A disc spring and a nut load a small dry slip clutch. This part spreads the spring's force and keeps slip away from the nut, which would otherwise work loose. Heights are from the friction washer's upper face.
- Below: friction washer, 23.2 inside, 30 outside.
- Through the middle: an M6 stem, its end at height 6.2.
- Four screw heads, 3.8 across, on a 16 mm circle, from −0.5 to 1.5. They turn with the stem.
- Above: disc spring 18 × 6.2, 0.9 high as fitted, then a nut 3 high.
- Force: 317 N as set, 400 N at most. The washer drags with 1.25 N m.
- Runs dry, indoors. 100 a year.

The screw heads already turn with the stem, so they can serve as dogs. The plate is a ring with four 4.2 mm holes over them. The drag of 1.25 N m shared by four heads at 8 mm radius is 39 N each.

Thickness has two limits. The spring's rim overlaps the heads, so the plate must be thicker than 1.5 mm. The stem leaves 6.2 − 0.9 − 3 = 2.3 mm at most. I take 2 mm, which keeps the spring 0.5 mm clear of the heads.

The outside is 30 mm, like the washer, and the bore 6.4 mm. The spring presses at 9 mm radius and the washer answers at 13.3. Across a diameter through two holes that gives 400 × 4.3 / π = 550 N mm on 10 mm³, about 54 MPa on average and more at the hole edges.

304 stainless keeps the rubbing face free of rust. It is cut by laser and tumbled.

The part in build123d (millimetres):

```python
"""Clutch plate. The four screw heads stand in its holes as dogs, so that it turns with the stem and no slip reaches the nut."""

import math
from functools import cache
from build123d import *

HORN_BOLTS = 16
CLUTCH_D = 30
CLUTCH_T = 2
CLUTCH_THREAD = 6
DOG_HOLE = 4.2


def circle_of(d, count=4, start=45):
    return [(d / 2 * math.cos(a), d / 2 * math.sin(a)) for a in (math.radians(start + 360 * k / count) for k in range(count))]


def on_top(z, points):
    return [Pos(x, y, z) for x, y in points]


def holes(places, d, depth):
    """Holes from each place along its -z."""
    with Locations(*places):
        Cylinder(d / 2, depth, align=(Align.CENTER, Align.CENTER, Align.MAX), mode=Mode.SUBTRACT)


def pegs(places, d, height, mode=Mode.ADD):
    """Round bosses from each place along its +z."""
    with Locations(*places):
        Cylinder(d / 2, height, align=(Align.CENTER, Align.CENTER, Align.MIN), mode=mode)


@cache
def make_ring(bore, outside, width):
    """A washer, sleeve, spacer or bearing ring, standing on z = 0."""
    with BuildPart() as p:
        pegs([Pos()], outside, width)
        pegs([Pos()], bore, width, Mode.SUBTRACT)
    return p.part


with BuildPart() as p:
    add(make_ring(CLUTCH_THREAD + 0.4, CLUTCH_D, CLUTCH_T))
    holes(on_top(CLUTCH_T, circle_of(HORN_BOLTS)), DOG_HOLE, CLUTCH_T)

result = p.part
```
